We need the bottom plate of a 5-inch camera drone: 500 a year. Datum: the frame's centre, x to the right, y to the nose.

Four arm roots lie on the plate, each held by two M3 screws from below, at (±14, ±29) and (±26.3, ±35.0). The screws must locate the arms as well as clamp them. A crash puts up to 250 N sideways on this plate at an outer screw.

Between the roots lies a brace, whose two rails cover x 4.2 to 7.3 on each side; support them. Two 5 mm posts stand at (±14, 77) on M3 screws. A circuit board sits on four M2 screws, on a 20 mm square centred at (0, 54.2).

Another board sits on the plate above, centred at the datum. Its screws go in from below, through our plate, heads included: M3 on a 30.5 mm square (heads 5.7 mm) or M2 on a 20 mm square (heads 3.8 mm).

Keep it light. The shop routes sheet, but no carbon or glass fibre.

The plate is routed from 2 mm phenolic laminate, which is light and insulates the board above it. At an outer screw the chamfer leaves 1.7 mm of full bore, and 250 N over 3 × 1.7 mm is 49 MPa of bearing pressure, well below the laminate's strength of 100 MPa or more.

The eight arm holes are 3.05 mm, so the screws act as dowels. The nose holes are 3.2 mm, since those screws only clamp. Lobes carry the sheet out round the outer screws, and between them the plate narrows to a 40 mm waist. The nose is 34 mm wide, which just covers the posts.

The M3 board screws pass through 6 mm holes, and each pair of M2 screws through a slot 4.4 mm wide. The three windows on the centre line are only 7.5 mm wide, so solid strips from x 3.75 to 7.8 run under the brace's rails. Wider windows open the nose, under and ahead of the front board.

The M3 holes are chamfered on the underside only, where the screws enter. The posts bear on a full face.

CAD program (CadQuery, mm):

```python
"""Lower floor. Lies under the arms and runs forward to the nose; carries the front board station. The screws of both middle stations pass through it, head and all."""

import math
import cadquery as cq

PLATE_T = 2
EDGE_CHAMFER = 0.4
HOLE_CHAMFER = 0.3  # on a plate only where an M3 screw goes in: standoffs and nuts bear on a full face
M3_HOLE = 3.2
FITTED_HOLE = 3.05  # for the arm screws, which act as dowels: reamed in both floors and in the roots
M2_HOLE = 2.2
STANDOFF_X = 14
NOSE_Y = 77
MIDDLE_Y = 29
ROOT_ANGLE = 26  # of the screw line, from the cross axis
SCREW_PITCH = 13.7
BODY_W = 34
END_MARGIN = 3  # beyond the end standoffs
NOSE_END = NOSE_Y + END_MARGIN
CORNER_R = 2
WINDOW_W = 20
FLOOR_NOTCH = (0, 31.5, 12)  # between the small lobes
SMALL_LOBE = (47.5, 54.5, 7.4)
WAIST_BEND = (21.8, 18.5, 36)
WAIST = (19.3, 0, 65)
LARGE_LOBE = (37.5, 40.5, 5.6)
SHOULDER = (BODY_W / 2, 45.3, 9.5)
FLOOR_WINDOW_R = 2
NOSE_WINDOW_R = 1.5  # of the window and the slot in the nose
MIDDLE_WINDOW = (-8, 8)  # windows run from y to y
ROOT_WINDOW = (16, 26.5)  # between the front roots
LOWER_REAR_WINDOW = (-ROOT_WINDOW[1], -ROOT_WINDOW[0])
LOWER_WINDOW_W = 7.5  # of the three windows under the brace: the lower floor runs on unbroken under its rails and the root ends
NOSE_WINDOW = (47, 61.4)
NOSE_SLOT = (67.7, 73.2)
SMALL_STACK = 20
LARGE_STACK = 30.5
FRONT_STATION_Y = sum(NOSE_WINDOW) / 2
ACCESS_D = 6  # lets the M3 stack screws and their driver through the lower floor
M2_ACCESS_W = 4.4  # the same for the M2 stack screws, whose heads are 3.8 across: a slot under each pair


def turned(corners, angle, at=(0, 0)):
    """Points or corners, turned about the origin and moved to at."""
    c, s = math.cos(math.radians(angle)), math.sin(math.radians(angle))
    return [(at[0] + x * c - y * s, at[1] + x * s + y * c, *rest) for x, y, *rest in corners]


def both_sides(corners):
    """Corners on the right, followed by their mirror images on the left."""
    return [*corners, *((-x, y, *rest) for x, y, *rest in reversed(corners) if x)]


def both_ends(corners):
    """Corners ahead of the x axis, followed by their mirror images behind it."""
    return [*corners, *((x, -y, *rest) for x, y, *rest in reversed(corners) if y)]


def rounded(corners):
    """The closed outline through a ring of rounded corners."""
    points = [cq.Vector(x, y, 0) for x, y, _ in corners]
    arcs = []
    for i, (point, corner) in enumerate(zip(points, corners)):
        radius = corner[2]
        back = (points[i - 1] - point).normalized()
        ahead = (points[(i + 1) % len(points)] - point).normalized()
        half = back.getAngle(ahead) / 2
        reach = radius / math.tan(half)
        middle = point + (back + ahead).normalized() * (radius / math.sin(half) - radius)
        arcs.append([(p.x, p.y) for p in (point + back * reach, middle, point + ahead * reach)])

    outline = cq.Workplane("XY").moveTo(*arcs[-1][2])
    for start, middle, end in arcs:
        outline = outline.lineTo(*start).threePointArc(middle, end)
    return outline.close()


def window(span, radius=FLOOR_WINDOW_R, width=WINDOW_W):
    """The cutter for a window on the centre line, from one y to another."""
    return (
        cq.Workplane("XY", origin=(0, sum(span) / 2, 0))
        .rect(width, span[1] - span[0])
        .extrude(PLATE_T)
        .edges("|Z")
        .fillet(radius)
    )


def square(pitch, y=0):
    """The four holes of a board station."""
    return both_sides([(pitch / 2, y + pitch / 2), (pitch / 2, y - pitch / 2)])


INNER_SCREW_AT = (STANDOFF_X, MIDDLE_Y)
OUTER_SCREW_AT = turned([(SCREW_PITCH, 0)], ROOT_ANGLE, INNER_SCREW_AT)[0]
INNER_HOLES = both_sides(both_ends([INNER_SCREW_AT]))  # front right, rear right, rear left, front left
OUTER_HOLES = both_sides(both_ends([OUTER_SCREW_AT]))
ARM_HOLES = INNER_HOLES + OUTER_HOLES
NOSE_HOLES = both_sides([(STANDOFF_X, NOSE_Y)])


def floor_outline(end_y):
    """The waisted floor, with its large lobes and its long end toward end_y."""
    way = math.copysign(1, end_y)
    short_end = [(x, -way * y, r) for x, y, r in (FLOOR_NOTCH, SMALL_LOBE, WAIST_BEND)]
    long_end = [(x, way * y, r) for x, y, r in (WAIST_BEND, LARGE_LOBE, SHOULDER)]
    return rounded(both_sides([*short_end, WAIST, *long_end, (BODY_W / 2, end_y, CORNER_R)]))


plate = floor_outline(NOSE_END).extrude(PLATE_T)
for span in (NOSE_SLOT, NOSE_WINDOW):
    plate = plate.cut(window(span, NOSE_WINDOW_R))
for span in (ROOT_WINDOW, MIDDLE_WINDOW, LOWER_REAR_WINDOW):
    plate = plate.cut(window(span, width=LOWER_WINDOW_W))
access_end = (SMALL_STACK + M2_ACCESS_W) / 2
access_slot = window((-access_end, access_end), width=M2_ACCESS_W)
for x, y in both_sides([(SMALL_STACK / 2, 0)]):
    plate = plate.cut(access_slot.translate((x, y, 0)))

# The outline and the windows, on both faces
plate = plate.faces("|Z").edges().chamfer(EDGE_CHAMFER)

# M3 holes, chamfered where the screws go in
plate = (
    plate.faces(">Z")
    .workplane(origin=(0, 0, 0))
    .pushPoints(ARM_HOLES)
    .hole(FITTED_HOLE)
    .pushPoints(NOSE_HOLES)
    .hole(M3_HOLE)
    .pushPoints(square(LARGE_STACK))
    .hole(ACCESS_D)
    .faces("<Z")
    .edges()
    .filter(lambda edge: edge.IsClosed())
    .chamfer(HOLE_CHAMFER)
)

# Front board station
plate = (
    plate.faces(">Z")
    .workplane(origin=(0, 0, 0))
    .pushPoints(square(SMALL_STACK, FRONT_STATION_Y))
    .hole(M2_HOLE)
)

result = plate
```
